On each end of a toy carousel's arm, a small aircraft swings from a hinge pin, which is what you are designing. The fork is 15 mm wide over two 3.6 mm cheeks; a 4.1 mm groove runs through both, open toward the arm's end by a 3 mm mouth, and between them hang two struts with 4.3 mm round eyes crossed by slots 6 mm long and 3 mm wide. The pin goes in from one side by hand, stays in while spinning, comes out again without tools, and withstands a 5 N pull on the aircraft. Yearly need: 40,000, for dry use without grease.

Free swinging and hand fitting point to a plain 4 mm pin with a head at one end and a snap at the other. In the 4.3 mm eyes it leaves 0.3 mm of play, and the groove's 3 mm mouth can't let it out sideways.

The 6 mm head stops against one cheek. Behind the other, 15.2 mm away, two barbs spread to 4.8 mm. They are 2.8 mm wide, so they pass through the struts' slots, and each has to give only (4.8 − 4.1) / 2 = 0.35 mm in the groove. A 10 mm slit provides the spring: strain at its root is about 3 × 0.875 × 0.35 / 7² = 1.9%, which acetal accepts. The slit widens from 1 to 1.5 mm so that the tips don't meet first. Sloped barbs let the pin out again.

At mid-span a 5 N pull gives 14 / 6.3 = 2.2 MPa, and where the slit begins, with one prong alone resting on the cheek, about 9 / 0.77 = 12 MPa; acetal yields only at 60 or more. Acetal also runs dry against other plastics. The two halves of the injection mould meet in the slit, so no slide is needed.

CAD program (CadQuery, mm):

```python
"""Clip axle. The head bears on z = 0; the two barbs pass through the struts' slots and snap behind the far cheek.
Their crests have the axle's own radius: each gives 0.35 in the groove, and its tip 0.6 of the 0.75 that the slit leaves it."""

import cadquery as cq

GRID = 15
AXLE_D = 4
LEAD_IN = 0.4
PLAY = 0.2  # between moulded faces that run or slip
AXLE_HEAD_D, AXLE_HEAD_L = 6, 3.5
AXLE_L = 19
AXLE_BARB_D, AXLE_BARB_W, AXLE_TIP_D = 4.8, 2.8, 3.4
AXLE_BARB_RISE, AXLE_TIP_L = 0.7, 1.8
AXLE_SLIT_ROOT, AXLE_SLIT_TIP, AXLE_SLIT_L = 1, 1.5, 10  # the slit widens toward the tips

barb, root = -GRID - PLAY, AXLE_SLIT_L - AXLE_L - AXLE_SLIT_ROOT / 2
below = cq.Workplane("XY", origin=(0, 0, barb))
crests = (
    below.slot2D(AXLE_BARB_D, AXLE_D).extrude(-AXLE_L)
    .intersect(below.rect(AXLE_HEAD_D, AXLE_BARB_W).extrude(-AXLE_L))
    .union(below.circle(AXLE_D / 2).extrude(-AXLE_L))
)
slit = (
    cq.Workplane("XZ")
    .moveTo(-AXLE_SLIT_TIP / 2, -AXLE_L)
    .lineTo(AXLE_SLIT_TIP / 2, -AXLE_L)
    .lineTo(AXLE_SLIT_ROOT / 2, root)
    .threePointArc((0, root + AXLE_SLIT_ROOT / 2), (-AXLE_SLIT_ROOT / 2, root))
    .close()
    .extrude(AXLE_D, both=True)
)

result = (
    cq.Workplane("XZ")
    .polyline([(0, AXLE_HEAD_L), (0, -AXLE_L), (AXLE_TIP_D / 2, -AXLE_L), (AXLE_BARB_D / 2, AXLE_TIP_L - AXLE_L), (AXLE_BARB_D / 2, barb - AXLE_BARB_RISE),
               (AXLE_D / 2, barb), (AXLE_D / 2, 0), (AXLE_HEAD_D / 2, 0), (AXLE_HEAD_D / 2, AXLE_HEAD_L)])
    .close()
    .revolve(360, (0, 0), (0, 1))
    .faces("<Z or >Z").edges().fillet(LEAD_IN)
    .cut(below.rect(AXLE_HEAD_D, AXLE_HEAD_D).extrude(-AXLE_L).cut(crests))
    .cut(slit)
)
```
